This deck carries everything on a small classroom robot and meets low obstacles first; 200 are needed a year, and warm motors sit just above it. From a datum on its underside below the axle's middle, 24 mm above the floor (x left, y rearward), it takes a body with M3 screws, as all here are, at (±33.5, −33) and (0, 33.3) and 3.6 mm sockets at (±30, 31), two driver boards with 29.5 x 26.5 mm hole patterns centred at y = 13 and −21.5, two line sensors 14 mm wide with holes at (±14.7, −46.3) and 5.4 x 10.2 mm optics looking down at x = ±5.2, and a battery box whose dovetail floor is 80 mm wide, narrowing to 76.4 at 2.2 mm height, with a screw at (−30.8, 52) and a switch reaching y = 77.7; a skid below shares that screw and the one at (0, 33.3). Board leads project 1.5 mm, the 65 mm wheels begin at x = ±44.1, and a child may shove the front with 50 N, 22 mm above the datum.

The piece must locate many neighbours and take a shove, so deck and bumper are one PETG print, flat on the bed with the bumper upright. PETG stands the motors' warmth better than PLA.

The deck is 2.4 mm thick. Its waist, at x = ±40.5, leaves 3.6 mm to the wheels. The bumper is 2.6 mm thick: 50 N × 19.6 mm over its 67.6 mm foot gives about 13 MPa, and a gusset and three ribs lower that. Its face has three shallow recesses.

Seats 2.2 mm high keep the boards' leads 0.7 mm off the deck. Cheeks beside the line sensors stop them turning on their single screws, and windows leave 0.6 mm round the optics. Two 3.2 mm pegs locate the body. Two undercut rails, flared at their mouths, hold the battery box down with 0.3 mm of play a side. The tail ends at y = 78, just behind the switch, and so meets a wall first.

The part in FreeCAD (millimetres):

```python
"""Base. Deck plate with the bumper. Origin under the axle's middle, on the underside."""

import FreeCAD as App
import Part
from FreeCAD import Vector

SIDES = (1, -1)  # left, right
SLIDE = 0.3  # play a side where a bought part slides into a printed one
LEAD_IN = 0.4  # chamfer on the pegs' tips; the rails' mouths flare by twice as much
LAYER = 0.2
SCREW_HOLE = 3.4
PCB = 1.6
BASE_T = 2.4
BASE_BEVEL = 0.8
NOSE_Y, NOSE_X = -69, 33.8
WING_X, WAIST_X, WAIST_Y = 50, 40.5, 37
REAR_WING_Y = 39.5
TAIL_X, TAIL_Y, TAIL_R = 43, 78, 3  # the tail stands out behind the switch
RAIL_Y, RAIL_H, RAIL_PLAY = (42, 72), 2, 0.3  # dovetail rails that hold the battery box down
BUMPER_H, BUMPER_T, BUMPER_SHOULDER, BUMPER_TOP_X = 26, 2.6, 22, 28.4
BUMPER_CHIN, BUMPER_GUSSET = 1.6, 2.4
BUMPER_MITRE = 2  # a bead can't run out to a knife edge
BUMPER_RIBS, BUMPER_RIB_PITCH, BUMPER_RIB = 3, 20, (2.4, 8, 18)  # width, depth, height
RECESS_X, RECESS_TOP, RECESS_PITCH, RECESS_H, RECESS_DEPTH = -11, 24.6, 7.6, 6.8, 0.9
RECESS_LENGTHS = (22, 15.5, 7)
SEAT_H, SEAT_D = 2.2, 6.4  # bosses under the boards
BODY_X = 38.2
BODY_SCREWS = ((33.5, -33), (-33.5, -33), (0, 33.3))
PEGS, PEG_D, PEG_H = ((30, 31), (-30, 31)), 3.2, 2.4  # they locate the body's rear feet on the base
LINE_X, LINE_Y = 5.2, -46.3
LINE_W = 14
LINE_HOLE_X = 9.5
OPTIC = (5.4, 10.2, 3.8)
LINE_CHEEK_T, LINE_SEAT_L = 1.2, 9
DRIVER_HOLES = (29.5, 26.5)
DRIVER_Y = (13, -21.5)  # the rear board serves the left motor
BOX_FLOOR = 2.2
BAY_X = -30.8
BOX_SCREW_Y = 52


def both_sides(half):
    """The outline that its +x half and that half's mirror image make, counter-clockwise."""
    return [*half, *[(-x, y) for x, y in reversed(half)]]


def row(count, pitch):
    """Evenly spaced places about 0."""
    return [(k - (count - 1) / 2) * pitch for k in range(count)]


def driver_screws():
    return [(s * DRIVER_HOLES[0] / 2, y + t * DRIVER_HOLES[1] / 2) for y in DRIVER_Y for s in SIDES for t in SIDES]


def line_screws():
    return [(s * (LINE_X + LINE_HOLE_X), LINE_Y) for s in SIDES]


def skid_screws():
    """The body's rear screw and the battery box's."""
    return [BODY_SCREWS[2], (BAY_X, BOX_SCREW_Y)]


def closed_wire(points):
    """The closed polygon through the points."""
    return Part.makePolygon([*points, points[0]])


wing_front = NOSE_Y + WING_X - NOSE_X
half = [(NOSE_X, NOSE_Y), (WING_X, wing_front), (WING_X, -WAIST_Y), (WAIST_X, -WAIST_Y), (WAIST_X, WAIST_Y), (WING_X, WAIST_Y),
        (WING_X, REAR_WING_Y), (TAIL_X, REAR_WING_Y + WING_X - TAIL_X), (TAIL_X, TAIL_Y)]
plan = Part.Face(closed_wire([Vector(x, y, 0) for x, y in both_sides(half)]))
base = plan.extrude(Vector(0, 0, BASE_T))
tail_corners = [e for e in base.Edges
                if e.CenterOfMass.y > TAIL_Y - 0.01 and abs(e.CenterOfMass.z - BASE_T / 2) < 0.01]
base = base.makeFillet(TAIL_R, tail_corners)
base = base.makeChamfer(BASE_BEVEL, [e for e in base.Edges if e.CenterOfMass.z < 0.01])

# bumper: its ends are mitred like the wings, and blunt at the back
sections = []
for back, out in ((0, 0), (BUMPER_MITRE, BUMPER_MITRE), (BUMPER_T, BUMPER_MITRE)):
    outline = both_sides([(NOSE_X + out, BASE_T), (NOSE_X + out, BUMPER_SHOULDER), (BUMPER_TOP_X + out, BUMPER_H)])
    sections.append(closed_wire([Vector(x, NOSE_Y + back, z) for x, z in outline]))
bumper = Part.makeLoft(sections, True, True)
base = base.fuse(bumper).removeSplitter()

# a gusset runs along the bumper's back and round its ends
sections = []
for rise in (0, BUMPER_GUSSET):
    x = NOSE_X + BUMPER_MITRE + BUMPER_GUSSET - rise
    y = BUMPER_T + BUMPER_GUSSET - rise
    outline = both_sides([(x, NOSE_Y - y), (x, NOSE_Y + y)])
    sections.append(closed_wire([Vector(px, py, BASE_T + rise) for px, py in outline]))
gusset = Part.makeLoft(sections, True, True).common(plan.extrude(Vector(0, 0, BUMPER_H)))
base = base.fuse(gusset).removeSplitter()

inner = BUMPER_T
rib_w, rib_depth, rib_h = BUMPER_RIB
ribs = []
for x in row(BUMPER_RIBS, BUMPER_RIB_PITCH):
    profile = closed_wire([Vector(x - rib_w / 2, NOSE_Y + inner, BASE_T),
                           Vector(x - rib_w / 2, NOSE_Y + inner + rib_depth, BASE_T),
                           Vector(x - rib_w / 2, NOSE_Y + inner, BASE_T + rib_h)])
    ribs.append(Part.Face(profile).extrude(Vector(rib_w, 0, 0)))
base = base.multiFuse(ribs).removeSplitter()

profile = closed_wire([Vector(-WING_X, NOSE_Y, 0),
                       Vector(-WING_X, NOSE_Y + BUMPER_CHIN, 0),
                       Vector(-WING_X, NOSE_Y, BUMPER_CHIN)])
base = base.cut(Part.Face(profile).extrude(Vector(2 * WING_X, 0, 0)))

for k, length in enumerate(RECESS_LENGTHS):
    top = RECESS_TOP - k * RECESS_PITCH
    sections = []
    for d in (0, RECESS_DEPTH):
        x0, x1 = RECESS_X + d, RECESS_X + length - d
        z0, z1 = top - RECESS_H + d, top - d
        sections.append(closed_wire([Vector(x, NOSE_Y + d, z) for x, z in ((x0, z0), (x1, z0), (x1, z1), (x0, z1))]))
    base = base.cut(Part.makeLoft(sections, True, True))

added = []
for x, y in PEGS:
    added.append(Part.makeCylinder(PEG_D / 2, PEG_H - LEAD_IN, Vector(x, y, BASE_T)))
    added.append(Part.makeCone(PEG_D / 2, PEG_D / 2 - LEAD_IN, LEAD_IN, Vector(x, y, BASE_T + PEG_H - LEAD_IN)))

# the battery box slides in under two dovetail rails, which flare at their mouths
root = BODY_X + BOX_FLOOR + RAIL_PLAY
for s in SIDES:
    sections = []
    for y, flare in ((RAIL_Y[0], 0), (RAIL_Y[1] - RAIL_H, 0), (RAIL_Y[1], 2 * LEAD_IN)):
        foot, lip = root + flare, root + flare - RAIL_H + LAYER
        outline = ((foot, 0), (TAIL_X, 0), (TAIL_X, RAIL_H), (lip, RAIL_H), (lip, RAIL_H - LAYER))
        sections.append(closed_wire([Vector(s * x, y, BASE_T + z) for x, z in outline]))
    added.append(Part.makeLoft(sections, True, True))

# seats of the drivers, and of the line sensors with cheeks that clock them
for x, y in driver_screws():
    added.append(Part.makeCylinder(SEAT_D / 2, SEAT_H, Vector(x, y, BASE_T)))
slot_w = LINE_W + 2 * SLIDE
seat_w = slot_w + 2 * LINE_CHEEK_T
for x, y in line_screws():
    seat = Part.makeBox(LINE_SEAT_L, seat_w, SEAT_H + PCB, Vector(x - LINE_SEAT_L / 2, y - seat_w / 2, BASE_T))
    slot = Part.makeBox(LINE_SEAT_L, slot_w, PCB, Vector(x - LINE_SEAT_L / 2, y - slot_w / 2, BASE_T + SEAT_H))
    added.append(seat.cut(slot))
base = base.multiFuse(added).removeSplitter()

holes = []
hole_h = BASE_T + SEAT_H
window_l, window_w = OPTIC[0] + 1.2, OPTIC[1] + 1.2
for s in SIDES:
    window = Part.makeBox(window_l, window_w, hole_h, Vector(s * LINE_X - window_l / 2, LINE_Y - window_w / 2, 0))
    holes.append(window.makeFillet(0.8, [e for e in window.Edges if abs(e.CenterOfMass.z - hole_h / 2) < 0.01]))
for x, y in [*driver_screws(), *line_screws(), *BODY_SCREWS[:2], *skid_screws()]:
    holes.append(Part.makeCylinder(SCREW_HOLE / 2, hole_h, Vector(x, y, 0)))
    holes.append(Part.makeCone(SCREW_HOLE / 2 + 0.3, SCREW_HOLE / 2, 0.3, Vector(x, y, 0)))
base = base.cut(holes).removeSplitter()

result = base
Part.show(result)
```
